A triac switching an oven heater loses 3.8 W, and needs cooling by still air at up to 56 °C that rises along the board. Keep its seat below 90 °C. Datum: the foot of the triac's seat, on the board; sizes in mm.
- Triac: TO-220, insulated tab, flat against an upright seat, hole 21.75 above the board. M3 x 6 screw, over 1.3 of tab and a 0.5 washer.
- Board: upright, 1.6 thick, two 3.2 holes 8.5 behind the seat, 12 to either side. M3 x 6 screws come through it, with 0.5 washers.
- Terminal forks lie over the board from 18.8 behind the seat, 2.5 high.
- The case's rear bosses begin 39.7 behind the seat; a facing board is 50 away, and 6 must stay clear before it. Along the air there is 60.

The supply module stands ahead of the seat and should be kept cool. Yearly need: 10,000.

Still air needs surface, and upright channels for it to rise through. A comb-shaped extrusion in 6063 gives both, and is simply sawn to 46 mm. Five fins, 2 mm thick and 26 mm deep, point rearward, away from the supply module. With the 4 mm wall they make about 175 cm². At 9 W/m²K the sink runs 24 K above the air, so near 80 °C, which is still to be measured.

The gaps are 5.5 mm wide. One of them is centred on the triac's hole, so the screw's thread passes through the wall into open air, and drill and tap run free.

The foot is 4 mm thick, because the board screws reach 3.9 mm into it. It ends 13 mm behind the seat, short of the forks, and the lowest fin passes 9.5 mm above the board, well over them. The total height of 41.5 mm leaves 8.5 mm to the facing board. Black anodising helps it radiate.

CAD program (CadQuery, mm):

```python
"""Heat sink. In use y runs vertically, along the fins, and z away from the upright board"""

import cadquery as cq

M3 = 3
SINK_L = 46
SINK_W = 30
SINK_FOOT = 13
SINK_WALL = 4
FINS, FIN_T, FIN_GAP, FIN_R = 5, 2, 5.5, 0.8
SINK_H = SINK_WALL + FINS * (FIN_T + FIN_GAP)
SINK_SCREWS = [(-8.5, y) for y in (-12, 12)]
TAB_Z = SINK_WALL + 2 * (FIN_T + FIN_GAP) + FIN_GAP / 2


def sink_section():
    """Extruded comb; the origin is the foot of the triac's seat."""
    points = [(0, 0), (-SINK_FOOT, 0), (-SINK_FOOT, SINK_WALL), (-SINK_WALL, SINK_WALL)]
    for k in range(FINS):
        z = SINK_WALL + k * (FIN_T + FIN_GAP) + FIN_GAP
        points += [(-SINK_WALL, z), (-SINK_W, z), (-SINK_W, z + FIN_T), (-SINK_WALL, z + FIN_T)]
    # the last fin runs straight into the top of the wall
    points[-1] = (0, SINK_H)
    return cq.Workplane("XZ").polyline(points).close()


sink = sink_section().extrude(SINK_L / 2, both=True).edges("|Y").fillet(FIN_R)

foot_holes = cq.Workplane("XY").pushPoints(SINK_SCREWS).circle(M3 / 2).extrude(SINK_WALL + 1)
tab_hole = cq.Workplane("YZ", origin=(0, 0, TAB_Z)).circle(M3 / 2).extrude(-(SINK_WALL + 1))

result = sink.cut(foot_holes).cut(tab_hole)
```
